Between the inner rings of two angular-contact bearings on a 24,000 rpm spindle shaft, a ring must keep a distance of 28 mm and pass on the clamping force of the shaft nut. The shaft seat is 45 mm, the bearings' inner rings reach out to about 54 mm at their end faces, and a standing spacer of 65 mm bore and the same 28 mm length surrounds it. Any difference in length between the two spacers changes the bearings' preload. We make 300 spindles a year, with one such ring in each.

Length and parallel faces are what count, since an error there goes straight into the preload or tilts a bearing. I turn the ring from 100Cr6, harden it, grind the bore, since hardening can distort it by more than its 0.04 mm of play, and grind both ends to 28 mm together with the outer spacer, so the two match.

The bore is 45.04 mm: it slides onto the shaft by hand and stays nearly centred, which matters for balance at this speed. The outside is 53 mm, just inside the bearings' rings, so the 4 mm wall covers most of their end faces. It leaves 6 mm to the standing spacer. Edges get 0.4 mm chamfers. There are no holes or grooves, which keeps the ring in balance.

CAD program (OpenSCAD, mm):

```openscad
// Inner spacer.

$fn = 96;

EDGE = 0.4;  // chamfer on turned edges
SLIP = 0.04;
FRONT_BEARING = [45, 75, 16, 8.7, 18];
SPACING = 28;
SHAFT_D = 52;

// A turned tube with all its edges chamfered.
module tube(outside, bore, start, end, edge = EDGE) {
    ro = outside / 2;
    ri = bore / 2;
    rotate_extrude()
        polygon([
            [ri + edge, start], [ro - edge, start],
            [ro, start + edge], [ro, end - edge],
            [ro - edge, end], [ri + edge, end],
            [ri, end - edge], [ri, start + edge]
        ]);
}

tube(SHAFT_D + 1, FRONT_BEARING[0] + SLIP, 0, SPACING);
```
